Of the parts that join a 10 mm air piston to its tool plate, this rod is the one that fixes where the plate sits.

- Datum: the shoulder against which the piston stack is clamped. Forward is towards the plate.
- The plate has a recess 5.8 mm wide, from 49.3 mm to its floor at 50.8 mm. An M3 screw comes through the floor on the rod's axis and reaches 7.2 mm past it, into the rod.
- Bearing bore 6.005 mm. With the rod fully in, its seal reaches 37.1 mm, and the cylinder's front face is at 40.3 mm.
- At the rear: a disc 1.5 mm thick with a 4.3 mm bore, then a piston with a 4.2 mm pilot bore, 3 mm deep, and an M4 thread to 10.1 mm.
- The plate screw must be tightened with the rod already in the cylinder.
- Dry air; 55 N push, 35 N pull. Yearly need: 20,000.

The plate's position depends on one face, so the rod's front end is turned square and drawn onto the recess floor. It is 5.76 mm across there, and tapped M3 to 8.5 mm, which leaves 1.3 mm beyond the screw's tip.

Tightening that screw would spin the rod and load the piston's thread. Two flats 5 mm apart prevent it. They are flat to 4 mm behind the front end, so about 2.5 mm stays clear of the plate for a thin spanner, outside the cylinder even when the rod is fully in. Ramps at their ends spare the seal during assembly.

The sliding length is ground to 5.92 mm and hard chromed to 5.96 mm, because seal and bearing get no oil. 303 stainless suits the turning, tapping and milling.

A 4.17 mm pilot centres the piston. The M4 stud behind it engages 6 mm, plenty for the 35 N pull; the push goes through the shoulder.

CAD program (FreeCAD, mm):

```python
"""Short rod. z = 0 is the cylinder's front face with the rod fully in, and z runs rearward: the shoulder is at z = 40.3."""

from math import radians, tan

import FreeCAD as App
import Part
from FreeCAD import Vector

STROKE = 10
PITCH = {3: 0.5, 4: 0.7, 5: 0.8}  # ISO metric coarse
SINK, BREAK = 0.4, 0.2  # chamfers at the stud's tip and at the tapped mouth
DRILL_POINT, LEAD_ANGLE = 140, 30
FRONT_SEAT = 27
FRONT_CLIP = 2.5
PLATE_GAP = 9
ROD_SEAT_D, ROD_SEAT_DEPTH = 5.8, 1.5  # the short rod's recess
SCREW_M = 3
CLIP_T = 0.6
COVER_FLOAT = 0.2
COVER_X = FRONT_CLIP + CLIP_T
COVER_L = FRONT_SEAT - COVER_X - COVER_FLOAT
NOSE_L = 1.5
CUSHION_T = 2
HOLDER_T = 1.5
PILOT_BORE, PILOT_DEPTH = 4.2, 3  # centres the piston on its rod
SHOULDER_X = COVER_X + COVER_L + NOSE_L + STROKE + CUSHION_T
ROD_D = 5.92  # as ground: 20 um of chrome makes it 5.96, with 0.045 of play in the coated bearing
ROD_END_D, ROD_STEP_X, ROD_EDGE = ROD_SEAT_D - 0.04, -4, 0.3  # the ends stay bare
STUD_M = 4
STUD_ENGAGED = 6
STUD_L = HOLDER_T + PILOT_DEPTH + STUD_ENGAGED
PILOT_D, PILOT_L = PILOT_BORE - 0.03, HOLDER_T + 1.9
FLAT_AF, FLAT_R = 5, 2  # for a 5 mm spanner; the flats end in ramps that spare the rod seal
SPANNER_X = -6
ROD_TAP_DEPTH = 8.5  # for the plate screw
SHORT_ROD_X = -PLATE_GAP - ROD_SEAT_DEPTH


def core(m):
    """Tap drill size."""
    return m - PITCH[m]


def drilled(m, depth):
    """Depth of the full core diameter under a thread of that depth."""
    return depth + 1.5 * PITCH[m] + 0.1


def point(d):
    """Height of a drill's point."""
    return d / 2 / tan(radians(DRILL_POINT / 2))


def lead(step):
    """Length of a lead-in cone that widens by step a side."""
    return step / tan(radians(LEAD_ANGLE))


def tapped_hole(m, depth, mouth, sink=SINK):
    """A chamfered thread, up from z = mouth; it ends in its core hole and the drill's point."""
    bottom = mouth + drilled(m, depth)
    return turned((0, mouth), (m + 2 * sink, mouth), (m, mouth + sink),
                  (m, mouth + depth), (core(m), mouth + depth),
                  (core(m), bottom), (0, bottom + point(core(m))))


def turned(*outline):
    """Revolves an outline of (diameter, z) about z."""
    points = [Vector(d / 2, 0, z) for d, z in outline]
    section = Part.Face(Part.makePolygon(points + points[:1]))
    return section.revolve(Vector(0, 0, 0), Vector(0, 0, 1), 360)


def rod_outline(front):
    """A rod from its front end to its stud, along z."""
    step, pilot, tip = (ROD_D - ROD_END_D) / 2, SHOULDER_X + PILOT_L, SHOULDER_X + STUD_L
    return [(0, front), (ROD_END_D - 2 * ROD_EDGE, front), (ROD_END_D, front + ROD_EDGE),
            (ROD_END_D, ROD_STEP_X - step), (ROD_D, ROD_STEP_X), (ROD_D, SHOULDER_X),
            (PILOT_D, SHOULDER_X), (PILOT_D, pilot), (STUD_M, pilot + lead((PILOT_D - STUD_M) / 2)),
            (STUD_M, tip - SINK), (STUD_M - 2 * SINK, tip), (0, tip)]


def flats(r, start, end, turns):
    """Flats at r from a rod's axis, with a ramp at each end."""
    points = [Vector(x, -ROD_D, z) for x, z in
              [(r + 1, start - lead(1)), (r, start), (r, end), (r + 1, end + lead(1))]]
    section = Part.Face(Part.makePolygon(points + points[:1]))
    cut = section.extrude(Vector(0, 2 * ROD_D, 0))
    corners = [e for e in cut.Edges
               if abs(e.CenterOfMass.x - r) < 1e-4 and abs(e.CenterOfMass.y) < 1e-4]
    cut = cut.makeFillet(FLAT_R, corners)
    return [cut.rotated(Vector(0, 0, 0), Vector(0, 0, 1), turn) for turn in turns]


rod = turned(*rod_outline(SHORT_ROD_X))
for flat in flats(FLAT_AF / 2, SHORT_ROD_X - 1, SPANNER_X, [0, 180]):
    rod = rod.cut(flat)
rod = rod.cut(tapped_hole(SCREW_M, ROD_TAP_DEPTH, SHORT_ROD_X, sink=BREAK))

result = rod
Part.show(result)
```
